- After a trip, pushing a breaker's handle past OFF must press the released cradle back down. This cross pin in the handle lever does the pressing, and it also limits the handle's swing.
- Lever: two ears 1.52 mm thick, inner faces 31.4 mm apart. The hole is 4.1 mm in one ear and 3.1 mm in the other, 25.1 mm from the lever's pivot.
- The pin also passes through curved slots in two side plates between the ears. They are 4.4 mm wide, and their ends stop a 4 mm pin after 36.5° of swing.
- The cradle, 2.28 mm thick, bears on the pin at mid-length.
- It is fitted after the lever, from the side with the larger hole.
- The case walls stand 20 mm from the mid-plane on both sides.
- Load: 60 N at the grip, 56 mm from the pivot. The cradle's push acts on a line 14 mm from the pivot, so the pin takes up to 60 x 56 / 14 = 240 N at mid-length.
- 100,000 a year; surroundings up to 40 °C.

Because the pin goes in from one side, it has a head at one end and a stepped tail at the other. It is cold headed from C10C, which can be staked without any heat treatment, and zinc plated.

- **Shank:** 4 mm in diameter, to suit the slots' ends, and 32.92 mm long. It runs from the outer face of the first ear to the inner face of the second.
- **Strength:** 240 N in the middle of 32.9 mm gives 1,970 N mm. Over 6.28 mm³ that is about 315 MPa, close to the yield of headed C10C, so it is to be tested.
- **Head:** 6.5 x 1.2 mm. It ends 18.4 mm from the mid-plane, inside the wall at 20 mm.
- **Tail:** 3 mm in diameter, through the smaller hole, then staked to 4.5 x 0.6 mm. Its shoulder rests on the ear. Head and stake together keep the ears from spreading.

The shank is plain, since the cradle and both slots need only a round surface.

The model, in OpenSCAD:

```openscad
// Reset pin. z = 0 is under the head, on the first ear's outer face, 17.22 mm from the mid-plane; the tail points to +z.

$fn = 96;

SHEET = 1.52;
PIN_D = 4;
TAIL_D = 3;
STAKE_D = 4.5;
STAKE_H = 0.6;
HEAD_D = 6.5;
HEAD_H = 1.2;
LEVER_Y = 15.7;

length = 2 * LEVER_Y + SHEET;

// Revolves (diameter, z) corners about z.
module lathe(profile) {
    rotate_extrude()
        polygon([
            [0, profile[0][1]],
            for (c = profile) [c[0] / 2, c[1]],
            [0, profile[len(profile) - 1][1]]
        ]);
}

// The end of a pin, from its shoulder through a sheet: staked.
function tail(shoulder, sheet) =
    let (out = shoulder + sheet)
    [
        [PIN_D, shoulder], [TAIL_D, shoulder],
        [TAIL_D, out], [STAKE_D, out], [STAKE_D, out + STAKE_H]
    ];

lathe(concat(
    [[HEAD_D, -HEAD_H], [HEAD_D, 0], [PIN_D, 0]],
    tail(length, SHEET)
));
```
